- Main structure of a small indoor tracked robot; 1,000 a year.
- Datum: x = 0 at the middle axle, y = 0 midway between the tracks, z = 0 on the floor.
- Six stub axles stand on faces at y = ±95, held by M4 screws from inside, at z = 29.4: x = 0, x = 72, and a front one that adjusts from x = -74.1 to -68.1.
- Two gearmotors inside: shaft at x 36, z 83, in a 12 mm boss; 37 mm body centred at z 76; four M3 screws on its 31 mm circle, 30° either side of vertical.
- Two cross braces: M3 screws at x = ±34 and ±54, z 35. The front one also backs the front axles' seats from inside.
- On top: 2 kg on a flat area of at least 140 x 160 mm, M2.5 boards, a 20 mm strap, leads passing down.
- A jammed track pulls a front axle with 176 N, a rear one with 160 N, 34 mm outboard of the face.
- Keep 8 mm above the floor and within x = ±115.

The deck and two parallel side faces come from one laser-cut blank of 2 mm 5052-H32, folded down at both sides. One piece keeps the axles and motors square without brackets, and this alloy takes the 2 mm inside radius. Slots at the ends of each bend stop the sheet from tearing.

The deck lies at z 108, so its underside clears the gearbox, which reaches 94.5, by 11.5 mm. It is flat over 162 x 182 mm. Strap slots of 44 x 6, 3 mm board holes and a 26 mm opening serve the owner's equipment.

The lower edge drops to z 10 round the axles, for metal below their seats, and rises to 20.5 in two arches between them. The front axle gets a slot 4.5 mm wide with 6 mm of travel.

The rear axle's 160 x 34 = 5.4 N m is the weak point: with no brace behind it, the single sheet is expected to yield slightly at the edge of the hole. The seat should keep a set of about 0.1 degree, which moves the rim of the 49 mm wheel sideways by 24.5 x tan 0.1° = 0.04 mm. The track's guide horns have 0.7 mm beside the wheel's discs, so the robot still drives. A doubler would cure it, at the cost of another piece, and is left out for that reason.

CAD program (CadQuery, mm):

```python
"""Frame. Deck and side plates: one sheet, bent to a U."""

from math import cos, radians, sin
import cadquery as cq

SIDES = (-1, 1)
M3_CLEAR, M4_CLEAR = 3.4, 4.5
LINK_PITCH = 8.3
KNUCKLE_R = 1.7  # from the track's pins to its inner face, on which the wheels run
CLEAT_TOP = 3.2
PIN_Z = CLEAT_TOP
WHEEL_D = 49
AXLE_Z = PIN_Z + KNUCKLE_R + WHEEL_D / 2
REAR_X, MIDDLE_X = 72, 0
GROUND_LINKS = 17
FRONT_X = REAR_X - GROUND_LINKS * LINK_PITCH
SPROCKET_X, SPROCKET_Z = 36, 83
SHEET, BEND_R = 2, 2
FRAME_WIDTH, DECK_Z = 190, 108
DECK_LENGTH, BEND_LENGTH = 162, 141
TONGUE_LENGTH, TONGUE_WIDTH = 20, 72
CORNER_R = 1
RELIEF_W, RELIEF_DEPTH = 2, 5  # at the ends of the bends
OPENING_X, OPENING_D = -11, 26
CORNER_HOLE_X, CORNER_HOLE_Y, CORNER_HOLE_D = 50, 81.5, 4
CABLE_HOLE_D, CABLE_HOLES = 6, ((-74, 0), (OPENING_X, 79), (-27, 33.5), (17.5, 33.5))  # each also mirrored in y
BOARD_HOLE_D, BOARD_HOLES = 3, ((-47, 52), (-42.5, 38.5), (19, 52), (30.5, 38.5), (33, 52))  # each also mirrored in y
ODD_HOLE = (-47, -60)
STRAP_SLOT, STRAP_SLOT_Y = (44, 6), 52
CROSS_SLOT, CROSS_SLOT_SPAN = (32, 3.2), 74
REAR_SLOT, REAR_SLOT_AT = (20, 3.5), (60, 39.5)
DECK_WINDOW, DECK_WINDOWS = (16, 9), ((OPENING_X, 67, 0), (34.5, -19, 90), (50, 0, 90))  # x, y, angle
SIDE_LENGTH = 178
KNEE_Z, NOSE_Z, TAIL_Z = 80.5, 61, 32
LOBE_Z, LOBE_ROUND = 10, 10
ARCH_X, ARCH_Z, ARCH_FOOT, ARCH_CROWN = 36, 20.5, 56, 32
SIDE_HOLE_Z = 94
SLOT_BACK, SLOT_FORWARD = 1, 5  # the front axle's travel from a taut new track: back to close it, forward to take up more than one link
OUTSIDE_Y = FRAME_WIDTH / 2
INSIDE_Y = OUTSIDE_Y - SHEET
FLAT_Y, FLAT_Z = INSIDE_Y - BEND_R, DECK_Z - SHEET - BEND_R  # where a bend leaves the deck and meets the side
BRACE_X = 44
BRACE_Z = 24
BRACE_SCREW_SPAN, BRACE_SCREW_H = 20, 11
SHAFT_OFFSET, MOTOR_PCD = 7, 31
BOSS_HOLE_D = 12.4
MOTOR_SCREW_ANGLES = (30, 150, 210, 330)  # from the shaft's side


def polar(radius, angle):
    return radius * cos(radians(angle)), radius * sin(radians(angle))


def both_sides(points):
    return sorted({(x, side * y) for x, y in points for side in SIDES})


def motor_screw_points():
    """In the motor's face: the shaft at the origin, the motor's axis below it."""
    return [(x, y - SHAFT_OFFSET) for x, y in (polar(MOTOR_PCD / 2, 90 - angle) for angle in MOTOR_SCREW_ANGLES)]


def brace_screw_points():
    """The front brace's two, then the rear brace's."""
    return [(end * BRACE_X + k * BRACE_SCREW_SPAN / 2, BRACE_Z + BRACE_SCREW_H) for end in (-1, 1) for k in (-1, 1)]


def deck_plate():
    """The flat of the deck between its two bends."""
    bottom = DECK_Z - SHEET
    tongue = (
        cq.Workplane("XY", origin=(-DECK_LENGTH / 2, 0, bottom))
        .rect(2 * TONGUE_LENGTH, TONGUE_WIDTH)
        .extrude(SHEET)
    )
    plate = (
        cq.Workplane("XY", origin=(0, 0, bottom))
        .rect(DECK_LENGTH, FRAME_WIDTH)
        .extrude(SHEET)
        .union(tongue)
        .edges("|Z")
        .fillet(CORNER_R)
        .pushPoints(both_sides([(0, OUTSIDE_Y)]))
        .rect(BEND_LENGTH, 2 * (OUTSIDE_Y - FLAT_Y))
        .cutBlind(SHEET)
        .rarray(BEND_LENGTH + RELIEF_W, FRAME_WIDTH, 2, 2)
        .slot2D(2 * RELIEF_DEPTH, RELIEF_W, 90)
        .cutBlind(SHEET)
        .pushPoints([(OPENING_X, 0)])
        .circle(OPENING_D / 2)
        .cutBlind(SHEET)
        .pushPoints(both_sides([(OPENING_X, STRAP_SLOT_Y)]))
        .slot2D(*STRAP_SLOT)
        .cutBlind(SHEET)
        .pushPoints([(OPENING_X + k * CROSS_SLOT_SPAN / 2, 0) for k in (-1, 1)])
        .slot2D(*CROSS_SLOT, 90)
        .cutBlind(SHEET)
        .rarray(2 * CORNER_HOLE_X, 2 * CORNER_HOLE_Y, 2, 2)
        .circle(CORNER_HOLE_D / 2)
        .cutBlind(SHEET)
        .pushPoints(both_sides(CABLE_HOLES))
        .circle(CABLE_HOLE_D / 2)
        .cutBlind(SHEET)
        .pushPoints(both_sides(BOARD_HOLES) + [ODD_HOLE])
        .circle(BOARD_HOLE_D / 2)
        .cutBlind(SHEET)
        .pushPoints(both_sides([REAR_SLOT_AT]))
        .slot2D(*REAR_SLOT)
        .cutBlind(SHEET)
    )
    for x, y, angle in DECK_WINDOWS:
        window = (
            cq.Workplane("XY", origin=(x, y, bottom))
            .transformed(rotate=(0, 0, angle))
            .rect(*DECK_WINDOW)
            .extrude(SHEET)
        )
        plate = plate.cut(window)
    return plate


def side_plate():
    """The flat of a side plate below its bend."""
    top, end = BEND_LENGTH / 2, SIDE_LENGTH / 2
    plate = (
        cq.Workplane("XZ", origin=(0, OUTSIDE_Y, 0))
        .polyline([(-top, FLAT_Z), (-top, KNEE_Z), (-end, NOSE_Z), (-end, LOBE_Z), (end, LOBE_Z), (end, TAIL_Z), (top, FLAT_Z)])
        .close()
        .extrude(SHEET)
        .edges("|Y")
        .edges("<Z")
        .fillet(LOBE_ROUND)
    )
    for x in (-ARCH_X, ARCH_X):
        plate = (
            plate.polyline([(x - ARCH_FOOT / 2, LOBE_Z), (x + ARCH_FOOT / 2, LOBE_Z), (x + ARCH_CROWN / 2, ARCH_Z), (x - ARCH_CROWN / 2, ARCH_Z)])
            .close()
            .cutBlind(SHEET)
        )
    return (
        plate.pushPoints([(MIDDLE_X, AXLE_Z), (REAR_X, AXLE_Z)])
        .circle(M4_CLEAR / 2)
        .cutBlind(SHEET)
        # The front axle's slot
        .pushPoints([(FRONT_X + (SLOT_BACK - SLOT_FORWARD) / 2, AXLE_Z)])
        .slot2D(SLOT_BACK + SLOT_FORWARD + M4_CLEAR, M4_CLEAR)
        .cutBlind(SHEET)
        .pushPoints(brace_screw_points())
        .circle(M3_CLEAR / 2)
        .cutBlind(SHEET)
        .pushPoints([(SPROCKET_X, SPROCKET_Z)])
        .circle(BOSS_HOLE_D / 2)
        .cutBlind(SHEET)
        .pushPoints([(SPROCKET_X + x, SPROCKET_Z + y) for x, y in motor_screw_points()])
        .circle(M3_CLEAR / 2)
        .cutBlind(SHEET)
        .pushPoints([(-CORNER_HOLE_X, SIDE_HOLE_Z), (CORNER_HOLE_X, SIDE_HOLE_Z)])
        .circle(CORNER_HOLE_D / 2)
        .cutBlind(SHEET)
    )


def side_bend():
    """The 90 degree bend between the deck and a side plate."""
    outer, inner = polar(BEND_R + SHEET, 45), polar(BEND_R, 45)
    return (
        cq.Workplane("YZ")
        .moveTo(FLAT_Y, DECK_Z)
        .threePointArc((FLAT_Y + outer[0], FLAT_Z + outer[1]), (OUTSIDE_Y, FLAT_Z))
        .lineTo(INSIDE_Y, FLAT_Z)
        .threePointArc((FLAT_Y + inner[0], FLAT_Z + inner[1]), (FLAT_Y, DECK_Z - SHEET))
        .close()
        .extrude(BEND_LENGTH / 2, both=True)
    )


result = side_plate().union(side_bend()).mirror("XZ", union=True).union(deck_plate())
```
